A small hood leads a servo motor's encoder cable down into its rear cover. Datum: the middle of its base; x forward along the motor, y across.

- Pad below: x from -10.4 to 9.6, y from -13.5 to 13.3. Height limit 18 mm.
- Threads in the pad: M2.5, 3.8 deep, places free. An opening of 6 x 12 mm, long across, lies at (-0.8, -3).
- Another hood, 11 mm high, starts at x = 14.1 and spans y from -14.2 to 8.2. The lead must leave forward and pass it.
- Lead: 5.5 mm, with a hexagon sleeve crimped on, 7.8 across flats and 3 long. The hood holds this against pull and twist.
- Seal: a rubber plate 1.6 thick, to be squeezed to 1.25, with a grommet 3.5 long round the lead.
- Washdown, near 100 °C.
- 50,000 a year.

The neighbouring hood blocks a straight way forward, so the corner is cut off by 6.6 mm and the lead leaves there at 45°. It passes the other hood's corner with 4 mm to spare.

Glass-filled PA6 stands the heat. It still creeps under the screw heads, so thread locker keeps the screws from working loose. Every inside feature opens downward, so the mould needs no slides. Side walls are 1.8 mm at the foot and 1.5 mm under the top, those beside the screw heads 1.2 mm, and outside faces have 2.5° of draft.

The base is 18.6 x 26 mm and the hood 12 mm high, which gives the cores room to bend down into the opening. A rebate 1.25 mm deep inside an 0.8 mm lip sets the plate's squeeze, because the lip lands on metal. Behind the mouth lie two bays: an arch 7.5 mm wide for the grommet, then a half hexagon between two ribs. The ribs stop the crimped sleeve from sliding and its flats stop it from turning. The two screws sit in opposite corners, on ledges 8.5 mm up, so their heads stay below the top.

The model, in CadQuery:

```python
"""Encoder block."""

import math
import cadquery as cq

BLOCK_DRAFT, BLOCK_R, BLOCK_EDGE = 2.5, 1.5, 0.6
BLOCK_WALL = 1.8
BLOCK_SEAT, BLOCK_HOLE, POCKET_R = 8.5, 2.9, 3.2
BLOCK_BOSS_R, POCKET_WALL = 2.8, 1.2
LIP, GASKET_T, SQUEEZE = 0.8, 1.6, 0.35
SADDLE = 10.8
SADDLE_W = 12
GROMMET_END = 5
FERRULE_AF = 7.8
FERRULE_LENGTH = 3
FERRULE_END = 9.5
SEAT_PLAY = 0.1  # round the ferrule and the lead
CABLE_Z = 5.5
SIGNAL_SIZE = (18.6, 26, 12)
SIGNAL_CUT = 6.6
SIGNAL_SCREWS = ((5.4, -9.4), (-5.4, 9.4))
SIGNAL_ARCH = 7.5
SIGNAL_LEAD = 5.5


def lean(height, degrees):
    return abs(height) * math.tan(math.radians(degrees))


def polar(radius, degrees):
    return radius * math.cos(math.radians(degrees)), radius * math.sin(math.radians(degrees))


def plan_size(inset):
    x, y = SIGNAL_SIZE[0] / 2 - inset, SIGNAL_SIZE[1] / 2 - inset
    return x, y, SIGNAL_CUT - inset * (2 - math.sqrt(2))


def signal_plan(inset):
    """The far front corner is cut off, so that the lead passes the other hood."""
    x, y, cut = plan_size(inset)
    outline = [(-x, -y), (x, -y), (x, y - cut), (x - cut, y), (-x, y), (-x, -y)]
    plan = cq.Sketch().polygon(outline).vertices().fillet(max(BLOCK_R - inset, 0.7))
    return cq.Workplane("XY").placeSketch(plan)


def corner_pockets(radius, z=0):
    size = 10 + 2 * radius
    pocket = cq.Sketch().rect(size, size).vertices().fillet(radius)
    return (
        cq.Workplane("XY", origin=(0, 0, z))
        .pushPoints([(x + math.copysign(5, x), y + math.copysign(5, y)) for x, y in SIGNAL_SCREWS])
        .placeSketch(pocket)
    )


SIGNAL_MOUTH = cq.Plane(
    origin=((SIGNAL_SIZE[0] - SIGNAL_CUT) / 2, (SIGNAL_SIZE[1] - SIGNAL_CUT) / 2, 0),
    xDir=(-1, 1, 0),
    normal=(1, 1, 0),
)


def arch(width):
    """An arch round the lead, splayed toward its foot."""
    r = width / 2
    x, y = polar(r, BLOCK_DRAFT)
    foot = x + lean(CABLE_Z + y, BLOCK_DRAFT)
    return (
        cq.Sketch()
        .segment((-x, CABLE_Z + y), (-foot, 0))
        .segment((-foot, 0), (foot, 0))
        .segment((foot, 0), (x, CABLE_Z + y))
        .arc((x, CABLE_Z + y), (0, CABLE_Z + r), (-x, CABLE_Z + y))
        .assemble()
    )


def ferrule_seat():
    """The upper half of the ferrule's hexagon, open toward the gasket: it keeps the lead from twisting."""
    top = FERRULE_AF / 2 + SEAT_PLAY
    side = top / math.cos(math.radians(30))
    half = [(side + lean(CABLE_Z, 1), 0), (side, CABLE_Z), (side / 2, CABLE_Z + top)]
    return cq.Sketch().polygon([*half, *[(-x, y) for x, y in half[::-1]], half[0]])


def floor_plane(depth):
    """A level workplane at that depth from the mouth, with y along the lead."""
    origin = SIGNAL_MOUTH.toWorldCoords((0, 0, -depth))
    return cq.Workplane(cq.Plane(origin=origin, xDir=SIGNAL_MOUTH.xDir, normal=(0, 0, 1)))


def bay(section, start, end):
    """A room of that section along the lead, between two depths from the mouth; its ends lean in."""
    tunnel = (
        cq.Workplane(SIGNAL_MOUTH)
        .workplane(offset=1 - start)
        .placeSketch(section)
        .extrude(-(end - start + 2))
    )
    return (
        floor_plane((start + end) / 2)
        .rect(2 * SADDLE_W, end - start)
        .extrude(SADDLE_W, taper=0.6)
        .intersect(tunnel)
    )


def block_room():
    """The room in a block: what its core forms. The saddle has a bay for the grommet and one for the ferrule."""
    height = SIGNAL_SIZE[2]
    floor = BLOCK_SEAT - BLOCK_WALL
    spread = 2 * lean(height, 1)
    saddle = (
        floor_plane(0)
        .rect(SADDLE_W, 2 * SADDLE)
        .workplane(offset=height)
        .rect(SADDLE_W + spread, 2 * SADDLE + spread)
        .loft(ruled=True)
    )
    lead_way = (
        cq.Workplane(SIGNAL_MOUTH)
        .workplane(offset=-SADDLE - 0.4)
        .placeSketch(arch(SIGNAL_LEAD + 2 * SEAT_PLAY))
        .extrude(SADDLE + 1)
    )
    return (
        signal_plan(BLOCK_WALL)
        .extrude(height - BLOCK_WALL, taper=1)
        .cut(corner_pockets(BLOCK_BOSS_R).extrude(floor, taper=-1))
        .cut(corner_pockets(POCKET_R + POCKET_WALL, floor).extrude(height, taper=-1))
        .cut(saddle)
        .union(signal_plan(LIP).extrude(GASKET_T - SQUEEZE))
        .union(lead_way)
        .union(bay(arch(SIGNAL_ARCH), -1, GROMMET_END + 2 * SEAT_PLAY))
        .union(bay(ferrule_seat(), FERRULE_END - FERRULE_LENGTH - 1.5 * SEAT_PLAY, FERRULE_END + 1.5 * SEAT_PLAY))
    )


height = SIGNAL_SIZE[2]
blend = 2


def crown(z):
    """The outline between the screws' pockets at that height."""
    inset = lean(z, BLOCK_DRAFT)
    rise = inset - lean(BLOCK_SEAT, BLOCK_DRAFT)
    x, y, cut = plan_size(inset)
    corner, pocket, outer = BLOCK_R - inset, POCKET_R + rise, blend - rise
    u, v = SIGNAL_SCREWS[0][0] - pocket, -SIGNAL_SCREWS[0][1] - pocket
    corners = [
        (-x, -y, corner),
        (u, -y, outer),
        (u, -v, pocket),
        (x, -v, outer),
        (x, y - cut, corner),
        (x - cut, y, corner),
        (-u, y, outer),
        (-u, v, pocket),
        (-x, v, outer),
    ]
    wire = cq.Wire.makePolygon([cq.Vector(px, py, z) for px, py, _ in corners], close=True)
    for px, py, radius in corners:
        vertex = min(wire.Vertices(), key=lambda p: math.dist((p.X, p.Y), (px, py)))
        wire = wire.fillet2D(radius, [vertex])
    return wire


upright = cq.Solid.extrudeLinear(
    crown(BLOCK_SEAT - BLOCK_EDGE),
    [],
    cq.Vector(0, 0, height - BLOCK_SEAT + BLOCK_EDGE),
    BLOCK_DRAFT,
)
holes = (
    cq.Workplane("XY")
    .pushPoints(SIGNAL_SCREWS)
    .circle(BLOCK_HOLE / 2)
    .extrude(BLOCK_SEAT, taper=-0.5)
)

hood = signal_plan(0).extrude(BLOCK_SEAT, taper=BLOCK_DRAFT)
hood = hood.faces(">Z").edges().fillet(BLOCK_EDGE)  # stays along the screws' ledges
hood = hood.union(cq.Workplane(obj=upright))
hood = hood.faces(">Z").edges().fillet(BLOCK_EDGE)

result = hood.cut(block_room()).cut(holes)
```
